A soft-cased lithium battery in a small radio-controlled vehicle must sit without rattling, yet be free to swell by about 1 mm as it ages. This piece fills the space between the battery and the rigid bar above it. Taking the battery's top as datum, the bar's underside is 2.8 mm up. The bar is 14 mm wide and crosses the battery along its 43 mm length; the battery is 31 mm the other way, with edges rounded to 1.5 mm. It weighs 42 g, and the vehicle may be turned upside down. The pad comes away with the bar when the battery is changed. It lives indoors at 5 to 35 °C, and ten are needed a year.

Something must press lightly now and still give way later, which suits soft foam better than a printed spring or a rigid spacer. I take 4 mm sheet. In the 2.8 mm gap it is squeezed by 1.2 mm, or 30%, so the battery is held from the first day. If the cells swell by 1 mm, the foam still has 1.8 mm to lie in and doesn't go solid.

The pad is as wide as the bar, 14 mm, and 36 mm long. That spreads the pressure along most of the battery's length and stops 3.5 mm short of each end, clear of the rounded edges. The corners have a 2 mm radius, so they don't lift and peel.

It is laser-cut, which needs no die for ten pieces, and glued under the bar so that it can't be lost or left out when the battery is changed.

The model, in build123d:

```python
"""Battery pad."""

from build123d import *

CLAMP_W = 14
PAD_L = 36
PAD_T = 4
PAD_R = 2

# Foam under the clamp, which lets the cells swell
with BuildPart() as pad:
    with BuildSketch():
        RectangleRounded(PAD_L, CLAMP_W, PAD_R)
    extrude(amount=PAD_T)

result = pad.part
```
